- Joins the moving end of an energy chain to a motor shelf on a robot's head.
- Datum: the shelf's top face, its rear edge, and the middle of its two M5 threads. These are 44 mm apart along the edge and 7 mm in front of it.
- The chain's end link hangs below the bracket, its seat 21 mm under the shelf's top. Its two M6 threads lie 23 and 73 mm behind the edge, 10 mm to one side of the middle.
- Load: about 50 N from chain and cables, in any direction, reversing with each stroke.
- 400 a year.

Two level faces, 21 mm apart in height, call for a Z in folded sheet. I use 3 mm DC01, laser-cut, 70 mm wide so that it spans both shelf threads and the offset chain.

The upper flange lies on the shelf, the web drops 3 mm behind the shelf's rear edge, and the lower flange runs 82 mm back over the end link. The chain's middle is 45 mm from the web, so 50 N bends the 70 × 3 mm section with 2.3 N m, or 21 MPa. That is low enough for endless reversals.

The two 5.5 mm holes end only 4 mm from the upper bend. Cut beforehand, they would be drawn oval in the press brake, so they are drilled after folding.

The part in build123d (millimetres):

```python
"""Demoulding chain bracket.

Drawn in place on the robot, not from the brief's datum: the shelf's top face lies at z = 164, its rear edge at y = 100,
and the middle of its two threads at x = 322. y points to the rear, z up, and the chain is offset toward -x.
"""

import math
from build123d import *

RIGHT, BACK, UP = Vector(1, 0, 0), Vector(0, 1, 0), Vector(0, 0, 1)
CUT = Mode.SUBTRACT


def grid(xs, ys, zs):
    """Every point that the given values make; a single number stands for one value."""
    xs, ys, zs = (v if isinstance(v, (list, tuple, range)) else [v] for v in (xs, ys, zs))
    return [(x, y, z) for x in xs for y in ys for z in zs]


CLEAR = {3: 3.4, 4: 4.5, 5: 5.5, 6: 6.6, 8: 9, 10: 11, 12: 13.5}  # ISO 273 medium
GUIDE = {15: (15, 15, 4, 9.7, 34, 73, 24, 26, 6), 25: (23, 22, 6, 13, 48, 84, 36, 35, 8)}
BEAM_Z = 520
BEAM_W = 200
STRIP_T = 10
Z_RAIL_SEAT = BEAM_W + STRIP_T
CARRIAGE_Y, CARRIAGE_Z = 1468, BEAM_Z + Z_RAIL_SEAT + GUIDE[25][6]
CARRIAGE = Pos(0, CARRIAGE_Y, CARRIAGE_Z)
CARRIAGE_T = 28
ROOT_T = 19.5
BOOM_Y = -13
BOOM_H = 230
BOOM_Z = CARRIAGE_T + ROOT_T + BOOM_H / 2
BOOM = CARRIAGE * Pos(0, BOOM_Y, BOOM_Z)
BRACKET_T = 3
X_PINION_X = 322
SHELF_Z = 146
SHELF_T = 18
SHELF_BACK = 100
SHELF_REAR_BOLTS = grid((-22, 22), 93, 0)
SLIM_LINK = (56, 44, 90)
LINK_FOOT = 3
END_LINK_HOLES = 25


class Chain:
    """An energy chain. It leaves its fixed pin along the plane's x for `out` links, turns toward the plane's y in `turns` hinges and runs `back` links home."""

    def __init__(self, axis, link, frame, pin, heading, toward, out, turns, back, on, to):
        self.axis, self.link, self.pin, self.out, self.turns, self.on, self.to = axis, link, pin, out, turns, on, to
        self.count = out + turns - 1 + back
        self.span = link[0] / math.tan(math.pi / turns / 2)
        self.end = Vector(pin) + heading * (out - back - 0.5) * link[0] + toward * self.span  # middle of the moving end link
        self.start = Vector(pin) - heading * link[0] / 2  # middle of the fixed end link
        self.places = [frame * Plane(pin, x_dir=heading, z_dir=heading.cross(toward)).location * Pos(-link[0], 0, 0)]
        for k in range(self.count + 1):
            self.places.append(self.places[-1] * Pos(link[0], 0, 0) * Rot(0, 0, self.bend(k)))
        self.bodies = [f"{axis} link {k + 1}" for k in range(self.count)]

    def bend(self, hinge, rolled=0):
        """A hinge's angle when the loop has rolled on by so many whole or half links. Half way, it bends a little tighter to keep its span."""
        k, full = hinge - self.out - rolled, 180 / self.turns
        if rolled % 1 == 0:
            return full * (0 <= k < self.turns)
        for _ in range(8):
            first = 90 - full * (self.turns - 1) / 2
            full *= sum(self.link[0] * math.sin(math.radians(first + n * full)) for n in range(self.turns)) / self.span
        return first if k in (-0.5, self.turns - 0.5) else full * (0 < k < self.turns - 1)


X_CHAIN = Chain("X", SLIM_LINK, BOOM, (676, 148, -91), RIGHT, UP, 1, 6, 7, "carriage", "head")
SLIM_SEAT = SLIM_LINK[1] / 2 + LINK_FOOT
X_CHAIN_END = X_CHAIN.end + UP * SLIM_SEAT


def facing(point, way, x_dir=None):
    """A place whose z points that way."""
    return Plane(point, x_dir=x_dir or (BACK if abs(Vector(way).X) > 0.5 else RIGHT), z_dir=way).location


def moved(points, by):
    return [Vector(p) + Vector(by) for p in points]


def either_side(point, way, half):
    return [Vector(point) + way * s for s in (-half, half)]


def boss(points, way, d, length, mode=Mode.ADD):
    with Locations(*(facing(p, way) for p in points)):
        Cylinder(d / 2, length, align=(Align.CENTER, Align.CENTER, Align.MIN), mode=mode)


def drill(points, way, d, depth):
    boss(points, way, d, depth, CUT)


def inset(points, gaps, closed=True):
    """The polygon or line with each side moved to its left by its gap."""
    points = [Vector(p) for p in points]
    sides = [(b - a).normalized() for a, b in zip(points, points[1:] + points[:closed])]
    gaps = gaps if isinstance(gaps, list) else [gaps] * len(sides)
    out = []
    for k, p in enumerate(points):
        if closed or 0 < k < len(sides):
            p += (sides[k] * gaps[k - 1] - sides[k - 1] * gaps[k]) / sides[k - 1].cross(sides[k]).Z
        else:
            p += UP.cross(sides[k - bool(k)]) * gaps[0]
        out.append((p.X, p.Y))
    return out


def folded(plane, points, t):
    """The section of a folded sheet that lies left of the line, with an inside radius of one thickness."""
    other = inset(points, t, closed=False)
    with BuildSketch(plane) as sketch:
        Polygon(*points, *other[::-1], align=None)
        for a, b, c, mate in zip(points, points[1:], points[2:], other[1:]):
            left = (Vector(b) - Vector(a)).cross(Vector(c) - Vector(b)).Z > 0
            for corner, radius in ((b, t * (1 + left)), (mate, t * (2 - left))):
                fillet(sketch.vertices().sort_by_distance(corner)[0], radius)
    return sketch.sketch


SHELF_REAR_GRID = moved(SHELF_REAR_BOLTS, (X_PINION_X, 0, SHELF_Z + SHELF_T))


def on(place, points):
    return [(place * Pos(p)).position for p in points]


def hinge(name, parent, place, **more):
    return {"name": name, "type": "hinge", "on": parent, "moves": name, "at": list(place.position), "axis": list(Plane(place).z_dir), **more}


top, web = SHELF_Z + SHELF_T, SHELF_BACK + BRACKET_T
path = [(SHELF_BACK - 15, top), (web, top), (web, X_CHAIN_END.Z), (X_CHAIN_END.Y + 37, X_CHAIN_END.Z)]
with BuildPart() as part:
    extrude(folded(Plane.YZ.offset(X_PINION_X - 35), path, BRACKET_T), 70, dir=RIGHT)
    drill(SHELF_REAR_GRID, UP, CLEAR[5], BRACKET_T)
    drill(either_side(X_CHAIN_END, BACK, END_LINK_HOLES), UP, CLEAR[6], BRACKET_T)

result = part.part
```
